Body of a duplex LC fibre adapter, 500,000 a year. Sizes in mm: y from the optical plane, rear positive; x from the centreline; z from the underside.

- LC plugs, both ends: bores 4.60 to 4.75 square at x ±3.125, z 3.32; mouths at y ±14.6; latch shoulders 9.9 to 10.0 from y 0, above z 7.6. One plug may pull 40 N.
- Panel: front face at y 0, cut-out 13.0 to 13.5 wide, 9.5 to 10.0 high.
- Sleeve tubes, 2.92 across: on each axis two collars, 3.7 across and 0.3 thick, meet at y 0. Their thickness scatters.
- Front insert, which divides the two front ports: blade 0.8 wide, z 0.8 to 8.1; barb catches at y -5.0. Its plate presses on the front collars at y -0.3. A cross arm at the mouth, 2.75 wide and 1.1 long, reaches up to z 5.95.
- Flush steel clip, 0.2 thick: cheeks y 0.05 to 10.05, z 1.5 to 8.7; a bridge under the body, y 3.05 to 7.05; claws 0.6 deep, ending at y 11.3, z 7.8 to 8.7. Each cheek has a spring tongue, whose foot, y 1.0 to 3.8, z 6.1 to 7.3, dips 0.7 into the side when the tongue is pressed flat.
- V-0. Our moulding fills 0.8 walls, thinner only locally.

Four ports, latch shoulders and a flame rating at this volume point to one injection moulding in PBT-GF30 V0. Slides core each end, so the ports narrow inward by 0.15 degrees a wall. The rear bores go from 4.70 to 4.63 and stay in range; the front pair is one room, which the insert divides.

The body is 12.88 by 9.3 to pass the cut-out. That leaves 0.97 of side wall, and 0.78 to 0.80 behind the clip's pocket, or about 0.7 beside the rear latch windows, at the edge of what fills. Flanges 15.0 wide stop it on the panel.

Each latch shoulder is the end wall of a roof window, so a pin can form it. If one ear takes all 40 N, the roof in front of its window shears at 40 / (1.96 × 1.7) = 12 MPa.

One 3.75 counterbore per axis lines up both collars. Three ribs, 0.2 high, stand at its bottom and crush under thick collars, so the insert's barb can always reach its window. Ramps on the lower edges spread the clip as it is pushed on.

CAD program (build123d, mm):

```python
"""Housing."""

from math import cos, radians, sin, tan
from build123d import *

LENGTH, WIDTH, HEIGHT, CORNER, EDGE_R = 29.2, 12.88, 9.3, 0.45, 0.15
END, SIDE = LENGTH / 2, WIDTH / 2
FLANGE_W, FLANGE_T, FLANGE_CHAMFER = 15.0, 2.5, 0.45
LEDGE_Z, SCOOP, SCOOP_R = 6.4, 2.6, 2.3  # room for the plugs' levers
PAD_W, PAD_H, PAD_T = 2.95, 0.9, 0.3
PLAY = 0.03
FIT = 0.05
PITCH, PORT, AXIS_Z, PORT_TAPER, PORT_R = 6.25, 4.7, 3.32, 0.15, 0.12
PORT_X, FLOOR, CEILING = (-PITCH / 2, PITCH / 2), AXIS_Z - PORT / 2, AXIS_Z + PORT / 2
NARROWING = END * tan(radians(PORT_TAPER))  # of each wall, from the mouth to the optical plane
KEY_W, KEY_Z = 3.5, 6.6
SPINE_W, SPINE_Z, SPINE_FOOT = 1.6, 8.4, 6.0  # a recess in the front ports' end wall
EAR_W, STEP_Z = 4.55, 7.6
EAR_Z = 6.5  # 0.8 above the port, so that the rail beside the divider fills
LATCH_W, LATCH_MOUTH_Z, LEAD_IN = 2.7, 8.9, 1.6
LATCH_Z = 8.5  # behind its lead-in the roof is 0.8 thick, so that it fills
NOTCH_W, NOTCH_H, NOTCH_DEPTH = 0.5, 1.0, 2.0
SHOULDER, WINDOW_W, WINDOW_L, WINDOW_SPAN, WINDOW_DRAFT = 9.95, 1.3, 3.3, 3.6, 3
WINDOW_END = SHOULDER + (HEIGHT - STEP_Z) * tan(radians(WINDOW_DRAFT))  # on the roof; the latch catches at the step
WALL = 1.1  # from the optical plane to a port's bottom
TUBE_D = 2.92
COLLAR_D, COLLAR_T, TUBE_PLAY = 3.7, 0.3, 0.025
CRUSH_L, CRUSH_W, CRUSH_H, CRUSH_DRAFT = 0.6, 0.3, 0.2, 20  # ribs in the housing, under the rear collars
SLOT_BOTTOM = 0.65
SLOT_TOP = 8.2
SLOT_W = 0.9
CROSS_T = 0.28
CATCH_Y, CATCH_W, CATCH_L = -5.1, 1.15, 2.2
NOSE_L = 1.1
INSET = NARROWING + FIT
CLIP_T = 0.2
CLIP_R = 0.8
BRIDGE_W = 4.0
SLIT_W = 0.3
CLIP_CORNER = 0.12
CHEEK_L = 10.0
CHEEK_Z = (1.5, 8.7)
TONGUE_TIP = 1.8
TONGUE_Z = (3.5, 7.3)
PRONG_L = 2.0
FOOT_L = 2.8
FOOT_W = 1.2
CLAW_L = 1.0
CLAW_W = 0.9
CLAW_ANGLE = 25
RELIEF, RAMP_W, RAMP_H = 0.75, 0.8, 1.0  # in the housing: room under a foot, and the ramp that spreads the cheeks
CHEEK_PLAY, CLAW_PLAY = 0.3, 0.15  # under each, so that they drop in while the bridge still has room to arch
CLIP_SIDE = SIDE - CLIP_T
CLIP_Y = FIT + CHEEK_L / 2
CLAW_Y = FIT + CHEEK_L + SLIT_W
MOUTH = Plane((0, -END, 0), x_dir=(-1, 0, 0), z_dir=(0, 1, 0))
ON_BASE, FROM_FACE = (Align.CENTER, Align.MIN), (Align.CENTER, Align.MIN, Align.CENTER)


def make_ports(shuttered):
    """The room of two ports, from the mouth at y = -END inward."""
    deep, seat = END - WALL, END - COLLAR_T + INSET
    channels = [(PORT_X, KEY_W, AXIS_Z, KEY_Z, deep),  # places, width, from z, to z, depth
                (PORT_X, EAR_W, EAR_Z, STEP_Z, END - SHOULDER + WINDOW_L),
                (PORT_X, LATCH_W, AXIS_Z, LATCH_Z, deep)]
    lead_ins = [(x, LATCH_W, LATCH_Z, LATCH_MOUTH_Z) for x in PORT_X]
    if shuttered:  # one room for both ports, with the divider's slot and a rebate for its cross arm
        channels += [([0], PITCH + PORT, FLOOR, CEILING, seat),
                     (PORT_X, SPINE_W, AXIS_Z, SPINE_Z, seat),
                     (PORT_X, KEY_W, AXIS_Z, SPINE_FOOT, seat),
                     ([0], SLOT_W, SLOT_BOTTOM, SLOT_TOP, deep),
                     ([0], PITCH, AXIS_Z, CEILING + CROSS_T + FIT, NOSE_L + INSET)]
        lead_ins += [(0, SLOT_W, SLOT_TOP, HEIGHT - PAD_H)]
    else:  # the rear ports have a wall between them, which the inner ears' channels core out
        channels += [(PORT_X, PORT, FLOOR, CEILING, deep),
                     ([side * (PITCH - EAR_W + LATCH_W) / 2 for side in (-1, 1)], LATCH_W, EAR_Z, STEP_Z, deep)]
    with BuildPart() as room:
        for places, width, low, high, depth in channels:
            height, taper = high - low, depth * tan(radians(PORT_TAPER))
            sideways = 0 if width == SLOT_W else taper  # the divider's slot keeps its width
            with Locations([(x, -END, low + height / 2) for x in places]):
                Wedge(width, depth, height, sideways, taper, width - sideways, height - taper, align=FROM_FACE)
        fillet([edge for edge in room.edges() if edge.bounding_box().min.Y < PLAY - END and abs(edge.tangent_at().Y) > 0.9], PORT_R)
        # a notch at each outer corner of the floor
        with BuildSketch(MOUTH):
            with Locations((0, FLOOR - PLAY)), GridLocations(PITCH + PORT + NOTCH_W - 2 * PORT_R, 0, 2, 1):
                RectangleRounded(NOTCH_W + 2 * PORT_R, NOTCH_H, PORT_R / 2, align=ON_BASE)
        extrude(amount=NOTCH_DEPTH)
        for x, width, roof, mouth in lead_ins:
            with BuildSketch(Plane.YZ.offset(x)):
                Polygon((-END, roof - PORT_R), (SCOOP + LEAD_IN - END, roof - PORT_R), (SCOOP - END, mouth), (-END, mouth), align=None)
            extrude(amount=width / 2 - PLAY, both=True)
    return room.part


def make_windows():
    """The roof windows: two for each plug's latch, and one for the divider's barb."""
    latch_places = [(x + side * WINDOW_SPAN / 2, end * (WINDOW_END - WINDOW_L / 2), HEIGHT) for x in PORT_X for side in (-1, 1) for end in (-1, 1)]
    with BuildPart() as windows:
        for places, width, length, bottom in [(latch_places, WINDOW_W, WINDOW_L, STEP_Z),
                                              ([(0, CATCH_Y + CATCH_L / 2, HEIGHT)], CATCH_W, CATCH_L, SLOT_TOP)]:
            depth = HEIGHT - bottom + EDGE_R
            taper = depth * tan(radians(WINDOW_DRAFT))
            with Locations(places):
                Wedge(width, depth, length, taper, taper, width - taper, length - taper, rotation=(-90, 0, 0), align=FROM_FACE)
        fillet([edge for edge in windows.edges() if abs(edge.tangent_at().Z) > 0.9], EDGE_R)
    return windows.part


def make_clip_seat():
    """The pocket round the sides and the underside in which the clip lies flush."""
    low, high = CHEEK_Z
    claw_x, claw_y = CLIP_SIDE - CLAW_L * sin(radians(CLAW_ANGLE)) - FIT, CLAW_Y + CLAW_L * cos(radians(CLAW_ANGLE)) + 2 * FIT
    with BuildPart() as seat:
        with BuildSketch(Plane.YZ):
            with Locations((CLIP_Y, low - CHEEK_PLAY)):
                RectangleRounded(CHEEK_L + 2 * FIT, high - low + CHEEK_PLAY + FIT, CLIP_CORNER, align=ON_BASE)
            with Locations((CLIP_Y, 0)):
                Rectangle(BRIDGE_W + 4 * FIT, HEIGHT)
        extrude(amount=SIDE)
        with BuildSketch(Plane.XZ):
            with Locations((0, CLIP_T)):
                RectangleRounded(2 * CLIP_SIDE, 2 * HEIGHT, CLIP_R, align=ON_BASE)
        extrude(amount=END, both=True, mode=Mode.SUBTRACT)
        # room under the tongue's foot
        with Locations((SIDE, TONGUE_TIP + PRONG_L - FOOT_L - SLIT_W / 2, TONGUE_Z[1] - FOOT_W / 2)):
            Box(RELIEF, FOOT_L + SLIT_W, FOOT_W + 4 * FIT, align=(Align.MAX, Align.MIN, Align.CENTER))
        # notch for the claw
        with BuildSketch(Plane.XY.offset(high + FIT)):
            Polygon((SIDE, CLAW_Y - 2 * SLIT_W), (SIDE, claw_y), (claw_x, claw_y), (claw_x, claw_y - 3 * FIT),
                    (CLIP_SIDE, CLAW_Y - SLIT_W), (CLIP_SIDE, CLAW_Y - 2 * SLIT_W), align=None)
        extrude(amount=-FIT - CLAW_W - CLAW_PLAY)
        # ramp along the lower edge
        with BuildSketch(Plane.XZ):
            Polygon((SIDE - RAMP_W, 0), (SIDE, 0), (SIDE, RAMP_H), align=None)
        extrude(amount=-claw_y)
        mirror(about=Plane.YZ)
    return seat.part


def make_scoops():
    """What is hollowed out of each end above the ledge."""
    with BuildPart() as scoops:
        with BuildSketch(Plane.YZ):
            with Locations((0, LEDGE_Z)), GridLocations(2 * (END - SCOOP) + HEIGHT, 0, 2, 1):
                RectangleRounded(HEIGHT, HEIGHT, SCOOP_R, align=ON_BASE)
        extrude(amount=WIDTH, both=True)
    return scoops.part


scoops = make_scoops()
hollows = [make_ports(True), make_ports(False).rotate(Axis.Z, 180), make_windows(), make_clip_seat()]
with BuildPart() as housing:
    with BuildSketch(Plane.XZ):
        RectangleRounded(WIDTH, HEIGHT, CORNER, align=ON_BASE)
    extrude(amount=END, both=True)
    add(scoops, mode=Mode.SUBTRACT)
    fillet([edge for edge in housing.edges() if abs(edge.center().Y) > END - SCOOP - EDGE_R], EDGE_R)
    # flanges, which stop on the panel
    with BuildSketch(Plane.XZ) as flanges:
        Rectangle(FLANGE_W, HEIGHT, align=ON_BASE)
        chamfer(flanges.vertices(), FLANGE_CHAMFER)
    extrude(amount=FLANGE_T)
    # a pad between the latch channels at each end
    with BuildSketch(Plane.XZ) as pad:
        with Locations((0, HEIGHT - PAD_H)):
            Rectangle(PAD_W, PAD_H, align=ON_BASE)
        fillet(pad.vertices().group_by(Axis.Y)[0], EDGE_R)
    extrude(amount=END - SCOOP + PAD_T, both=True)
    fillet([edge for edge in housing.edges() if abs(abs(edge.center().Y) - (END - SCOOP + PAD_T)) < 0.01], PORT_R)
    for hollow in hollows:
        add(hollow, mode=Mode.SUBTRACT)
    # seats for the sleeve tubes, each of which lines up two collars
    with Locations([Plane.XZ * Pos(x, AXIS_Z, COLLAR_T) for x in PORT_X]):
        CounterBoreHole(TUBE_D / 2 + TUBE_PLAY, COLLAR_D / 2 + TUBE_PLAY, 2 * COLLAR_T + CRUSH_H, 2 * WALL)
    # three crush ribs in each seat give way under thick collars until the front insert's barb clicks
    with BuildSketch(Plane.XZ.offset(-COLLAR_T - CRUSH_H)):
        with Locations([(x, AXIS_Z) for x in PORT_X]), PolarLocations(TUBE_D / 2 + FIT, 3, start_angle=90):
            Rectangle(CRUSH_L, CRUSH_W, align=(Align.MIN, Align.CENTER))
    extrude(amount=CRUSH_H, taper=CRUSH_DRAFT)

result = housing.part
```
